This lower half of a vibrating floor toy (300,000 a year) meets an ABS shell at a plane 8.5 mm above the floor; x runs from the nose, z from that plane, and the shell's pegs, 1.2 by 1.8 mm, enter at x 37.3, y ±2.5. From above it takes a 6 mm motor can on the plane, x 8 to 16, its weight sweeping 2.75 mm radius at x 4.4 to 6.4; a switch, 8.5 by 3.7 by 3.5 mm, across x 19.85, its 2 by 1.5 mm lever down, 2 mm travel; and two contact plates, 2.5 mm square, backs at x 22.85, y -1.45 and 2.55. From below come an 11.6 mm cell at x 30.5, base at z -3.5, and its 1.5 mm lid, whose 8.3 mm wide front edge at x 24.35 and captive 1.4 mm screw at x 38, reaching z 2 and sliding back 2.7 mm, may each pull with 70 N.

Nearly everything drops in from above, so I mould the chassis in ABS, parted at the joint plane, with 1 mm walls and 1 degree of draft. ABS also lets me cement it to the shell.

The motor's cradle is 6.06 mm across, which leaves room for a drop of glue. The switch has 0.15 mm of play a side at the top of its pocket and a 5 by 2.5 mm window for its lever. Two T-slots take the contact plates.

The cell bay is 11.8 mm across at its narrowest and flares at its mouth; two notches, 1.2 mm deep, let a fingernail reach the cell. Two 1.2 mm catches hold the lid's front corners. At 35 N each, 0.7 mm from the root, they see about 36 MPa, close to yield, so I also tie them to the side walls and want a pull test.

The screw's boss rises 1.6 mm above the plane, which gives the thread 2.45 mm of grip. Its 1.1 mm pilot stands over a 2 mm well, which takes the thread when the screw is backed out.

CAD program (CadQuery, mm):

```python
"""Chassis."""

import math
import cadquery as cq

SEAM = 8.5  # seam above the floor
DRAFT = 1
MOTOR_D = 6
MOTOR_BED = 0.03  # a side, between can and cradle, for the drop of glue that beds it
SWITCH_X, SWITCH_PLAY = 19.85, 0.15
SWITCH_L, SWITCH_W, SWITCH_H = 8.5, 3.7, 3.5
LEVER_L = 2
LEVER_W = 1.5
SWITCH_TRAVEL = 2
PIN_PITCH = 2.5
CELL_X = 30.5
WALL = 1
PLAY = 0.1
DEPTH = SWITCH_H  # from the seam down to the inside of floor and lid
BELLY = DEPTH + WALL
BELLY_EDGE = 0.6
NOSE_X, NOSE_R = 1.5, 3  # the weight clears the nose's walls by 0.5
BOX_Y = 4.3  # outside of the motor box
WAIST_Y = SWITCH_L / 2 + SWITCH_PLAY + WALL
WAIST_X = SWITCH_X - SWITCH_W / 2 - SWITCH_PLAY - WALL
BULKHEAD_X = SWITCH_X + SWITCH_W / 2 + SWITCH_PLAY  # front of the wall between switch and contacts
BAY_X, BAY_D = CELL_X - PLAY, 11.9  # takes an IEC LR44
BAY_FLARE = 0.15  # a side, at the mouth, so that a tilted cell finds its way in
NOTCH_W, NOTCH_DEEP, NOTCH_SLOPE = 3.5, 1.2, 30  # a nail notch each side of the cell; the lid's ears shut them
TAIL_X, TAIL_R = 35.2, 5.15
SCREW_X = 38
FLOOR_END = 24.2
CATCH_IN, CATCH_OUT, CATCH_T = 2.4, 5.3, 1.2  # two pockets for the corners of the lid's tongue, tied to floor and side wall; y from and to
CATCH_ROOT, CATCH_RAMP, CATCH_REACH = 2.2, 1.2, 1.3
TONGUE_Y = 4.15
LID_T = 1.5
LID_PLAY = 0.15
PEGS = ((37.3, 2.5), (37.3, -2.5))
PEG_D = 1.2
PEG_PLAY = 0.15
LEAD_IN = 0.15
INSIDE_R = 0.25
FRONT_RIB, CLAMP_RIB, REAR_RIB = (7, 1), (11.5, 1), (16.25, 1)
SADDLE = 1.1  # length of the saddle under each end of the can; the rear one runs 0.25 past the can
NOSE_NOTCH, LEAD_NOTCH = 2.5, 3.8
SCREW_PILOT = 1.1
WELL_D, WELL_DEEP = 2, 2.2  # takes the thread when it is backed out
BOSS_D, BOSS_H, BOSS_TAPER, BOSS_EDGE = 3, 1.6, 3, 0.3
CONTACT_X = BULKHEAD_X + WALL
FLAG_W = 3.4
TAB_W = 1.3
TAB_Y = (FLAG_W - TAB_W) / 2  # from a contact's middle
PLUS_Y, MINUS_Y = TAB_Y - PIN_PITCH, 2.55
SLOT_W, SLOT_T, SLOT_MOUTH, SLOT_LEAD_IN = 2.55, 0.25, 1.7, 0.3
LID_X = FLOOR_END + LID_PLAY


def tan(angle):
    return math.tan(math.radians(angle))


def oblong(x0, x1, y):
    """Plan of a rectangle from x0 to x1, reaching y to each side of the middle."""
    return cq.Sketch().push([((x0 + x1) / 2, 0)]).rect(x1 - x0, 2 * y).reset()


def drafted(plan, depth):
    """The plan sunk from the seam, narrowing away from it."""
    return cq.Workplane("XY").placeSketch(plan).extrude(-depth, taper=DRAFT)


def bay_and_tail():
    """The outside of cell bay and tail."""
    bay = BAY_D / 2 + WALL
    lean = math.asin((bay - TAIL_R) / (TAIL_X - BAY_X))
    bay_x, bay_y = BAY_X + bay * math.sin(lean), bay * math.cos(lean)
    tail_x, tail_y = TAIL_X + TAIL_R * math.sin(lean), TAIL_R * math.cos(lean)
    return (
        cq.Workplane("XY")
        .moveTo(bay_x, -bay_y)
        .lineTo(tail_x, -tail_y)
        .threePointArc((TAIL_X + TAIL_R, 0), (tail_x, tail_y))
        .lineTo(bay_x, bay_y)
        .threePointArc((BAY_X - bay, 0), (bay_x, -bay_y))
        .close()
        .extrude(-BELLY, taper=DRAFT)
    )


def tub():
    """The outside of the chassis: motor box, switch waist, cell bay and tail."""
    motor_box = drafted(oblong(NOSE_X, BAY_X, BOX_Y).vertices("<X").fillet(NOSE_R), BELLY)
    waist = drafted(oblong(WAIST_X, BAY_X, WAIST_Y).vertices("<X").fillet(WALL), BELLY)
    return motor_box.union(waist).union(bay_and_tail()).faces("<Z").edges().fillet(BELLY_EDGE)


def along_motor(x0, x1, d):
    """A round seat or notch on the motor's axis."""
    return cq.Workplane("YZ", origin=(x0, 0, 0)).circle(d / 2).extrude(x1 - x0)


def motor_seat():
    """The can's seat, with a notch for the nose in the front rib and one for the leads in the rear rib."""
    return (
        along_motor(FRONT_RIB[0] - 2 * PLAY, CLAMP_RIB[0], NOSE_NOTCH)
        .union(along_motor(sum(FRONT_RIB), REAR_RIB[0], MOTOR_D + 2 * MOTOR_BED))
        .union(along_motor(CLAMP_RIB[0], sum(REAR_RIB) + 2 * PLAY, LEAD_NOTCH))
    )


def contact_slot():
    """A drafted T-slot with a funnel at its mouth. The origin is on the seam, in the middle of the plate's back."""
    sections = []
    lean = DEPTH * tan(DRAFT / 2)
    for z, long, wide in ((0, SLOT_LEAD_IN, LEAD_IN), (-1.5 * SLOT_LEAD_IN, lean, lean), (-DEPTH, 0, 0)):
        half = [
            (-long, SLOT_W / 2 + wide),
            (SLOT_T + long, SLOT_W / 2 + wide),
            (SLOT_T + long, SLOT_MOUTH / 2 + wide),
            (LID_X - CONTACT_X, SLOT_MOUTH / 2 + wide),
        ]
        points = [(x, -y) for x, y in half] + half[::-1]
        sections.append(cq.Wire.makePolygon([cq.Vector(x, y, z) for x, y in points], close=True))
    return cq.Workplane(obj=cq.Solid.makeLoft(sections, True))


def notches():
    """The two nail notches as one prism across the bay."""
    top = NOTCH_W / 2
    bottom = top + NOTCH_DEEP * tan(NOTCH_SLOPE)
    return (
        cq.Workplane("XZ", origin=(BAY_X, 0, -DEPTH))
        .polyline([(-bottom, 0), (bottom, 0), (top, NOTCH_DEEP), (-top, NOTCH_DEEP)])
        .close()
        .extrude(BAY_D, both=True)
    )


def bay_mouth():
    """The cell's way in: past the catches, and narrowing into the bay."""
    r = BAY_D / 2 + BAY_FLARE
    top = NOTCH_DEEP + PLAY - DEPTH
    return (
        cq.Workplane("XZ")
        .polyline([(0, -SEAM), (r + PLAY, -SEAM), (r, -DEPTH), (BAY_D / 2 - PLAY, top), (0, top)])
        .close()
        .revolve(360, (0, 0, 0), (0, 1, 0))
        .translate((BAY_X, 0, 0))
    )


def catch(side):
    """A catch for the lid's tongue, ramped so that it snags on nothing."""
    sections = []
    for drop, ramp in ((0, 0), (LID_T + LID_PLAY + CATCH_T, CATCH_RAMP)):
        plan = oblong(
            FLOOR_END - CATCH_ROOT + ramp,
            FLOOR_END + CATCH_REACH - drop * tan(DRAFT),
            (CATCH_OUT - CATCH_IN) / 2 - drop * tan(DRAFT),
        )
        sections.append(plan.vertices().fillet(INSIDE_R).moved(cq.Location((0, 0, -drop))))
    return (
        cq.Workplane("XY", origin=(0, 0, -DEPTH))
        .placeSketch(*sections)
        .loft()
        .translate((0, side * (CATCH_IN + CATCH_OUT) / 2, 0))
    )


def tongue_room():
    """The room for the lid's tongue, over the catches."""
    plan = oblong(FLOOR_END, FLOOR_END + CATCH_REACH + WALL / 2, TONGUE_Y + LID_PLAY)
    return (
        cq.Workplane("XY", origin=(0, 0, -DEPTH))
        .placeSketch(plan.vertices().fillet(INSIDE_R + PLAY / 2))
        .extrude(-LID_T - LID_PLAY, taper=DRAFT / 2)
        .faces("<Z")
        .edges()
        .fillet(INSIDE_R)
    )


def screw_boss():
    """The boss. It stands up into the shell, so that there is room under it for the well."""
    r, edge_z = BOSS_D / 2, BOSS_H - BOSS_EDGE
    top = r - BOSS_H * tan(BOSS_TAPER)
    return (
        cq.Workplane("XZ")
        .polyline([(0, 0), (r, 0), (r - edge_z * tan(BOSS_TAPER), edge_z), (top - BOSS_EDGE, BOSS_H), (0, BOSS_H)])
        .close()
        .revolve(360, (0, 0, 0), (0, 1, 0))
        .translate((SCREW_X, 0, 0))
    )


def screw_well():
    """The well under the pilot; its cone leads the screw's point in."""
    r, top = WELL_D / 2 - WELL_DEEP * tan(DRAFT), WELL_DEEP + (WELL_D - SCREW_PILOT) / 2
    return (
        cq.Workplane("XZ")
        .polyline([(0, 0), (WELL_D / 2, 0), (r, WELL_DEEP), (SCREW_PILOT / 2, top), (0, top)])
        .close()
        .revolve(360, (0, 0, 0), (0, 1, 0))
        .translate((SCREW_X, 0, -DEPTH))
    )


def motor_pockets():
    """The pockets between the ribs of the motor box."""
    y = BOX_Y - WALL
    nose = oblong(NOSE_X + WALL, FRONT_RIB[0], y).vertices("<X").fillet(NOSE_R - WALL)
    plans = (
        nose.reset().vertices(">X").fillet(INSIDE_R),
        oblong(sum(FRONT_RIB) + SADDLE, CLAMP_RIB[0], y).vertices().fillet(INSIDE_R),
        oblong(sum(CLAMP_RIB), REAR_RIB[0] - SADDLE, y).vertices().fillet(INSIDE_R),
    )
    return [drafted(plan, DEPTH).faces("<Z").edges().fillet(INSIDE_R - PLAY) for plan in plans]


def switch_pocket():
    """The pocket for the switch, with a narrower step behind the rear rib."""
    x0, x1, x2 = sum(REAR_RIB), WAIST_X + WALL, BULKHEAD_X
    y0, y1 = BOX_Y - WALL, WAIST_Y - WALL
    plan = (
        cq.Sketch()
        .polygon([(x1, -y1), (x2, -y1), (x2, y1), (x1, y1), (x1, y0), (x0, y0), (x0, -y0), (x1, -y0), (x1, -y1)])
        .vertices("(<Y or >Y) and (not >X)")
        .fillet(PLAY)
        .reset()
        .vertices(cq.selectors.BoxSelector((x0 - PLAY, -y0 - PLAY, -1), (x1 + PLAY / 2, y0 + PLAY, 1)))
        .fillet(INSIDE_R)
        .reset()
        .vertices(">X")
        .fillet(INSIDE_R)
    )
    return drafted(plan, DEPTH)


def cell_pocket():
    """The cell's bay, open toward the block for the contacts' slots."""
    x0 = FLOOR_END - DEPTH * tan(DRAFT) - PLAY
    plan = (
        oblong(x0, BAY_X, WAIST_Y - WALL)
        .push([(BAY_X, 0)])
        .circle(BAY_D / 2)
        .reset()
        .clean()
        .vertices(cq.selectors.BoxSelector((x0 - WALL, -BAY_D, -1), (BAY_X - WALL, BAY_D, 1)))
        .fillet(INSIDE_R)
    )
    return drafted(plan, DEPTH)


def make_chassis():
    chassis = tub()
    lid_place = cq.Workplane("XY", origin=(FLOOR_END, 0, -DEPTH - BELLY)).box(
        2 * BAY_D, 2 * BAY_D, BELLY, centered=(False, True, False)
    )
    chassis = chassis.cut(lid_place)  # the lid's place

    for pocket in (*motor_pockets(), switch_pocket(), cell_pocket()):
        chassis = chassis.cut(pocket)
    chassis = chassis.cut(motor_seat())
    for y in (PLUS_Y, MINUS_Y):
        chassis = chassis.cut(contact_slot().translate((CONTACT_X, y, 0)))

    window = (
        cq.Workplane("XY", origin=(SWITCH_X, 0, -DEPTH))
        .placeSketch(cq.Sketch().rect(LEVER_W + 1, LEVER_L + SWITCH_TRAVEL + 1).vertices().fillet(0.4))
        .extrude(-WALL, taper=-3 * DRAFT)
    )
    chassis = chassis.cut(window)  # the slider's window

    for side in (1, -1):
        chassis = chassis.union(catch(side))
    chassis = chassis.cut(tongue_room()).cut(bay_mouth()).cut(notches())

    return (
        chassis.pushPoints(PEGS)
        .cskHole(PEG_D + PEG_PLAY, PEG_D + PEG_PLAY + 2 * LEAD_IN, 82, DEPTH - WALL)
        .union(screw_boss())
        .pushPoints([(SCREW_X, 0, BOSS_H)])
        .hole(SCREW_PILOT, BOSS_H + DEPTH)
        .cut(screw_well())
    )


result = make_chassis()
```
